An exercise bike stands on two cross legs of aluminium extrusion, and their four open ends need closing against dirt, sharp edges and stubbed toes. The leg's section is a teardrop 140 x 50 mm: a nose of radius 25, flats 50 long, then curved flanks to a tail of radius 12. Its walls are 3 mm. Measured back from the nose, two 3 mm webs stand at 42 and 101 mm. On the underside, a solid land for the bolts' washers runs the leg's whole length, from 99 to 117 mm back; level with the flat, it stands 2.3 to 7.2 mm out of the teardrop. The underside has a 3.2 mm hole for a 2.9 mm tapping screw, 28 mm back from the nose and 9 mm in from the end. The same part must fit the left and the right end. It gets kicks, mop water and sweat. With four to a bike, 12,000 are needed a year.

At 12,000 a year a moulding in ABS pays for its tool, and one tool should serve both ends. Turned from one end of the leg to the other, the cap swaps top and bottom. The outline is symmetrical, so only the screw matters: I drill its 2.3 mm hole through from both sides, and either side can face down.

The visible plate is 3 mm thick, with the teardrop's outline and a rounded outer edge. It doesn't cover the sawn end of the washers' land: 18 mm wide and up to 7.2 mm high, this stays bare, and the saw leaves its edges sharp. A lip on the cap would suit one end only, and a lip on both sides would jut out above the leg. The land is solid, so no dirt gets in there, and I ask the leg's designer to have these edges rounded to 1 mm after sawing, at both ends of each leg. Behind it, two hollow spigots reach 16 mm into the front and rear cells, 0.2 mm clear of the walls. Two spigots far apart stop the cap from twisting, and the middle cell stays free.

Lugs 10 mm deep in the front spigot give the screw something to bite in. Spigots and lugs taper by 0.7° to leave the mould.

The model, in CadQuery:

```python
"""Leg cap."""

import math
import cadquery as cq

WALL = 3
LEG = (140, 50, 12, 50)
CAP_T = 3
LEG_WEBS = (-42, -101)
CAP_SCREW = (-28, 9)
CAP_HOLES = (3.2, 2.3)
SPIGOT = 16
DRAFT = SPIGOT * math.tan(math.radians(0.7))


def flank_radius(length, width, tail, flat):
    return ((length - width / 2 - flat - tail) ** 2 + width ** 2 / 4 - tail ** 2) / (width - 2 * tail)


def flank(x, inset=0):
    """A point of the curved flank, on the +y side."""
    length, width, tail, flat = LEG
    radius = flank_radius(*LEG)
    y = width / 2 - radius + math.sqrt((radius - inset) ** 2 - (x + width / 2 + flat) ** 2)
    return x, y


def tail_start(inset=0):
    """The x at which the flanks run into the round tail."""
    length, width, tail, flat = LEG
    sin_a = (length - width / 2 - flat - tail) / (flank_radius(*LEG) - tail)
    return tail - length - (tail - inset) * sin_a


def teardrop():
    """The plate's outline: round nose at the origin, flat sides, and a tail toward -x."""
    length, width, tail, flat = LEG
    nose = width / 2
    x0, x1 = -nose - flat, tail_start()
    xm, ym = flank((x0 + x1) / 2)
    x1, y1 = flank(x1)
    return (
        cq.Workplane("XY")
        .moveTo(-nose, -nose)
        .threePointArc((0, 0), (-nose, nose))
        .lineTo(x0, nose)
        .threePointArc((xm, ym), (x1, y1))
        .threePointArc((-length, 0), (x1, -y1))
        .threePointArc((xm, -ym), (x0, -nose))
        .close()
    )


def front_cell(inset, z):
    """Outline in the front cell, this far inside the spigot's outline at the cap."""
    nose = LEG[1] / 2
    gap = WALL + 0.2 + inset
    x, r = LEG_WEBS[0] + 2 + inset, nose - gap
    return (
        cq.Workplane("XY", origin=(0, 0, z))
        .moveTo(x, -r)
        .lineTo(-nose, -r)
        .threePointArc((-gap, 0), (-nose, r))
        .lineTo(x, r)
        .close()
        .val()
    )


def rear_cell(inset, z):
    """Outline in the rear cell, this far inside the spigot's outline at the cap."""
    gap = WALL + 0.2 + inset
    x0, x1 = LEG_WEBS[1] - 2 - inset, tail_start(gap)
    xm, ym = flank((x0 + x1) / 2, gap)
    x0, y0 = flank(x0, gap)
    x1, y1 = flank(x1, gap)
    return (
        cq.Workplane("XY", origin=(0, 0, z))
        .moveTo(x0, y0)
        .threePointArc((xm, ym), (x1, y1))
        .threePointArc((gap - LEG[0], 0), (x1, -y1))
        .threePointArc((xm, -ym), (x0, -y0))
        .close()
        .val()
    )


def spigot(cell):
    """A drafted ring: its wall gets thinner toward the free end."""
    outside = cq.Solid.makeLoft([cell(0, 0), cell(DRAFT, -SPIGOT)], True)
    room = cq.Solid.makeLoft([cell(2.8, 0), cell(2.8 - DRAFT, -SPIGOT)], True)
    return cq.Workplane(obj=outside).cut(cq.Workplane(obj=room))


def leg_cap_moulding():
    cap = teardrop().extrude(CAP_T, taper=3).faces(">Z").edges().fillet(1.5)
    # spigots in the front and rear cell
    cap = cap.union(spigot(front_cell)).union(spigot(rear_cell))
    # lugs for the screw
    lug = (
        cq.Workplane("XY", origin=(CAP_SCREW[0], 15.5, 0))
        .placeSketch(cq.Sketch().rect(6.4, 10).vertices().fillet(2))
        .extrude(-SPIGOT, taper=0.7)
    )
    return cap.union(lug).union(lug.mirror("XZ"))


screw_hole = (
    cq.Workplane("XZ", origin=(CAP_SCREW[0], 25, -CAP_SCREW[1]))
    .circle(CAP_HOLES[1] / 2)
    .extrude(50)
)

result = leg_cap_moulding().cut(screw_hole)
```
